We need the part that carries four sets of rollers at the mouth of a hose reel, between two fixed arms. Datum: the line through the two arms' guide holes, with x toward the rollers.

- The arms' inner faces are 179 mm apart. Each has a 6 mm hole on the datum line and three M5 holes at 10 mm radius, one of them pointing along x.
- Four corner blocks, 20 mm square, stand on a flat face square to x. Their centres are ±74 mm across and ±30 mm up, and each is held by a 4.2 mm screw from behind.
- The rollers leave a clear opening of 130 x 42 mm, and the hose must never touch a sharp edge.
- The spool, 219 mm in radius, has its axis 151 mm behind and 196 mm below the datum.

A tug of 300 N down or 200 N sideways comes on the rollers, 10.5 mm in front of that face. It works outdoors. Volume is 4,000 a year.

One laser-cut blank with two folds does the whole job: a web for the blocks and an ear for each arm. It is 2.5 mm S355, powder coated, with one inside bend radius of 2.5 mm.

The web stands 48.5 mm in front of the datum line and is 91 mm high. Its window is 142 x 52 mm, 6 mm wider on each side than the roller opening and 5 mm higher, so the hose meets rollers and not sheet. The window's corners have 8 mm radii, which leaves 6 mm of metal to the block screws. The bends begin 84.5 mm from the middle, so the blocks, which end at 84, sit on flat sheet.

The downward tug turns the bracket about the datum with 300 x 59 = 17.7 N m. Shared by two ears with three screws each, that is about 295 N a screw. Behind the screws the ears are rounded to 26 mm radius, with 4 mm of metal outside the rear holes.

CAD program (FreeCAD, mm):

```python
"""Guide bracket."""

from math import acos, atan2, cos, hypot, radians, sin

import FreeCAD as App
import Part
from FreeCAD import Vector

M5_HOLE = 5.5
FRAME_Y = 100
PED_T = 3
ARM_T = 2.5
PANEL_DEPTH = 5
GUIDE_BOLT_R = 10
GUIDE_PIVOT_D = 6
GUIDE_T, GUIDE_BEND, GUIDE_H, GUIDE_REACH = 2.5, 2.5, 91, 48.5
EAR_STRAIGHT, EAR_R, EAR_BACK = 17, 26, 14
GUIDE_WINDOW, GUIDE_WINDOW_R = (142, 52), 8
BLOCK_Y = 74
BLOCK_Z = 30
BLOCK_SCREW_HOLE = 4.5
INNER_Y = FRAME_Y - PED_T
EAR_Y = INNER_Y - PANEL_DEPTH - ARM_T

X_AXIS = Vector(1, 0, 0)
Y_AXIS = Vector(0, 1, 0)
Z_AXIS = Vector(0, 0, 1)


def ear_outline():
    """An ear of the bracket, about its pivot; x points to the rollers."""
    corner_x, corner_z = GUIDE_REACH - EAR_STRAIGHT, GUIDE_H / 2
    centre_x = EAR_R - EAR_BACK
    reach_x = corner_x - centre_x
    angle = atan2(corner_z, reach_x) + acos(EAR_R / hypot(reach_x, corner_z))
    touch_x, touch_z = centre_x + EAR_R * cos(angle), EAR_R * sin(angle)
    top = Vector(touch_x, 0, touch_z)
    bottom = Vector(touch_x, 0, -touch_z)
    sides = Part.makePolygon([
        top,
        Vector(corner_x, 0, corner_z),
        Vector(GUIDE_REACH, 0, corner_z),
        Vector(GUIDE_REACH, 0, -corner_z),
        Vector(corner_x, 0, -corner_z),
        bottom,
    ])
    back = Part.Arc(bottom, Vector(-EAR_BACK, 0, 0), top).toShape()
    return Part.Face(Part.Wire(sides.Edges + [back]))


def rounded_box(length, width, height, corner, axis, radius):
    """A box with its edges along the axis rounded."""
    box = Part.makeBox(length, width, height, corner)
    edges = [
        e for e in box.Edges
        if abs(e.tangentAt(e.FirstParameter).dot(axis)) > 0.99
    ]
    return box.makeFillet(radius, edges)


outer = rounded_box(
    2 * GUIDE_REACH, 2 * EAR_Y, 2 * GUIDE_H,
    Vector(-GUIDE_REACH, -EAR_Y, -GUIDE_H),
    Z_AXIS, GUIDE_BEND + GUIDE_T,
)
inner = rounded_box(
    2 * (GUIDE_REACH - GUIDE_T), 2 * (EAR_Y - GUIDE_T), 2 * GUIDE_H,
    Vector(GUIDE_T - GUIDE_REACH, GUIDE_T - EAR_Y, -GUIDE_H),
    Z_AXIS, GUIDE_BEND,
)

ears = ear_outline()
ears.translate(Vector(0, -FRAME_Y, 0))
ears = ears.extrude(Vector(0, 2 * FRAME_Y, 0))

ear_holes = [
    Part.makeCylinder(
        GUIDE_PIVOT_D / 2, 2 * FRAME_Y, Vector(0, -FRAME_Y, 0), Y_AXIS
    )
]
for degrees in (0, 120, 240):
    x = GUIDE_BOLT_R * cos(radians(degrees))
    z = GUIDE_BOLT_R * sin(radians(degrees))
    ear_holes.append(
        Part.makeCylinder(M5_HOLE / 2, 2 * FRAME_Y, Vector(x, -FRAME_Y, z), Y_AXIS)
    )

window = rounded_box(
    GUIDE_REACH, GUIDE_WINDOW[0], GUIDE_WINDOW[1],
    Vector(0, -GUIDE_WINDOW[0] / 2, -GUIDE_WINDOW[1] / 2),
    X_AXIS, GUIDE_WINDOW_R,
)
screw_holes = [
    Part.makeCylinder(BLOCK_SCREW_HOLE / 2, GUIDE_REACH, Vector(0, y, z), X_AXIS)
    for y in (-BLOCK_Y, BLOCK_Y)
    for z in (-BLOCK_Z, BLOCK_Z)
]

result = outer.cut(inner).common(ears)
for tool in ear_holes + [window] + screw_holes:
    result = result.cut(tool)

Part.show(result)
```
